On a robot's track wheel, the outer bearing has to be kept at its distance from the block that holds the axle's end. Measured outward from the wheel's middle, the bearing's face is at 40 mm and the block's at 55 mm. Only the bearing's inner ring, 12 mm bore and 17.1 mm outside, may be touched; the outer ring turns.

The axle between them is 12 mm in diameter and doesn't turn. From 52 to 55 mm the part passes through a slot in the side plate, 17 mm high, and slides along it when the track is tensioned. In a skidding turn the wheel can push outward with 330 N. Quantity: 400 a year.

The wheel's side thrust goes from the inner ring to the block, so a plain sleeve is enough. It is turned from 6061-T6 bar, 15 mm long to fill the gap.

The outside diameter is 16 mm. That stays inside the 17.1 mm ring, so the sleeve can't rub on the seal or the outer ring, and it leaves 0.5 mm above and below in the side plate's slot. The bore is 12.1 mm, which slides over the axle by hand.

Inside its chamfer the end face has π/4 x (15.4² - 12.1²) = 71 mm², so 330 N presses with under 5 MPa. Steel would gain nothing. The outer edges have 0.3 mm chamfers, so that no burr keeps the faces from seating.

The model, in OpenSCAD:

```openscad
// Axle spacer. It stands on the bearing's face at z = 0, 40 mm out from the wheel's middle, and z points outward.

$fn = 96;

SHEET = 3;
TRACK_W = 179;
HULL_W = 127;
SIDE_W = 2 * TRACK_W - HULL_W;
CHAIN_W = 217;
SPROCKET_T = 4;
HUB_HALF = CHAIN_W + SPROCKET_T / 2 - TRACK_W;
BEARING_BORE = 12;
AXLE_HALF = SIDE_W + SHEET - TRACK_W;  // to the blocks
SPACER_D = 16;
SPACER_BORE = BEARING_BORE + 0.1;
d = SPACER_D;
bore = SPACER_BORE;
length = AXLE_HALF - HUB_HALF;
edge = 0.3;

module tube() {
    rotate_extrude()
        polygon([
            [bore / 2, 0],
            [d / 2 - edge, 0],
            [d / 2, edge],
            [d / 2, length - edge],
            [d / 2 - edge, length],
            [bore / 2, length]
        ]);
}

tube();
```
